- Carries one motor of a four-rotor camera aircraft out from its body. One part must serve all four corners.
- Datum: the motor axis; distances run inward along the arm.
- Motor: four M3 screws from below on a 19 mm circle, at 45 degrees to the arm. A retaining screw on the axis must be reachable from below. The rotor above is 33 mm across and needs guarding from side knocks.
- Body: two plates grip the arm's faces from 93 mm inward. M3 screws pass at 100 and 114 mm, upright 2.5 mm pins at 107 and 123 mm.
- The aircraft's centre plane crosses the arm's line at 132.8 mm, 60 degrees to it; another arm lies beyond.
- A cable bundle 8.4 mm wide is taped on top.
- Load: 25 N upward at the motor, plus crashes.
- The shop cannot cut carbon laminate.
- 4,000 a year.

Crashes decide the material: 7075-T6 plate yields at about 500 MPa, nearly twice 6061. The arm is routed from 5 mm plate and anodised.

It is 12 mm wide, growing to 14 mm at the root. Three slots under the cable bundle save mass. The worst section is the inner end of the middle slot, 63 mm out, where 6.5 mm of width remains: 25 × 63 / 27 mm³ = 58 MPa.

The outline is symmetrical about its long axis, so the same piece fits every corner. The root is a blunt point with faces at 60 degrees to the axis, so either face can lie along the centre plane.

Pin holes are 2.55 mm and aim the arm; screw holes are 3.2 mm and only clamp. An 8 mm hole on the motor axis lets a key reach the retaining screw. The pointed tip reaches 27 mm past the axis, about 10 mm beyond the rotor, and guards it from knocks at the arm's outer end. Against knocks from either side of the arm, the head reaches 18 mm to each side of the axis, 1.5 mm beyond the rotor. A head drawn closely round the motor's screws, 12.3 mm to each side, would save about 5 g, but the rotor would overhang it by 4.2 mm and take those knocks itself.

The part in build123d (millimetres):

```python
"""Arm."""

from math import cos, radians, sin, tan
from build123d import *

MOTOR_X = 115
ROTORS = {  # side in x, side in y, hand (1 = anticlockwise from above), angle of the first blade
    "front left": (1, -1, -1, 73),
    "front right": (-1, -1, 1, 39),
    "rear right": (-1, 1, -1, 56),
    "rear left": (1, 1, 1, 70),
}
ARM_T = 5
M3_HOLE = 3.2
ARM_SWEEP, ARM_W, ARM_TIP, ARM_ROOT_W, SHAFT_HOLE = 30, 12, 28.5, 14, 8
NUT_AT = 100
POST_AT = 114
DOWEL_D = 2.5
DOWELS_AT = (107, 123)
ARM_DOWEL_HOLE = DOWEL_D + 0.05
ARM_SLOTS = [(31, 24, 6.5), (56, 20, 5.5), (77, 16, 4)]  # middle, length, width: under the cable bundle, they lighten the metal arm
ARM_L = (MOTOR_X - 0.1) / cos(radians(ARM_SWEEP))  # each root stops 0.1 mm short of the centre plane, clear of the arm beyond
MOTOR_PCD = 19  # four M3 on a 19 mm circle, the standard face of 28 mm motors


def four(x, y):
    return [(sx * x, sy * y) for sx, sy, *_ in ROTORS.values()]


MOTOR_SPOTS = four(MOTOR_PCD / 2 * cos(radians(45)), MOTOR_PCD / 2 * sin(radians(45)))


def rounded(corners):
    """A polygon from (x, y, corner radius)."""
    with BuildSketch() as sketch:
        Polygon(*[c[:2] for c in corners], align=None)
        for x, y, r in corners:
            if r:
                fillet(sketch.vertices().sort_by_distance((x, y, 0))[0], r)
    face = sketch.face()
    return face if face.normal_at().Z > 0 else -face


def both_ends(half):
    return half + [(x, -y, r) for x, y, r in reversed(half) if y]


def cut_windows(windows):
    """Takes rounded polygons out of the sketch in hand."""
    for corners in windows:
        add(rounded(corners), mode=Mode.SUBTRACT)


root = -ARM_L + ARM_ROOT_W / 2 * tan(radians(ARM_SWEEP))
edge = [(ARM_TIP, 0, 3), (8, 18, 6), (-9, 18, 5), (-17, ARM_W / 2, 4),  # the head stands 1.5 mm beyond the 33 mm rotor at each side
        (-70, ARM_W / 2, 40), (-90, ARM_ROOT_W / 2, 40), (root, ARM_ROOT_W / 2, 1), (-ARM_L, 0, 1)]
with BuildPart() as arm:
    with BuildSketch():
        add(rounded(both_ends(edge)))
        cut_windows([both_ends([(21, 2.2, 1.6), (12.5, 4.8, 1.6)])])
        Circle(SHAFT_HOLE / 2, mode=Mode.SUBTRACT)
        for middle, length, width in ARM_SLOTS:
            with Locations((-middle, 0)):
                SlotOverall(length, width, mode=Mode.SUBTRACT)
    extrude(amount=ARM_T)
    with Locations(*MOTOR_SPOTS, (-NUT_AT, 0), (-POST_AT, 0)):
        Hole(M3_HOLE / 2)
    with Locations(*[(-along, 0) for along in DOWELS_AT]):
        Hole(ARM_DOWEL_HOLE / 2)

result = arm.part
```
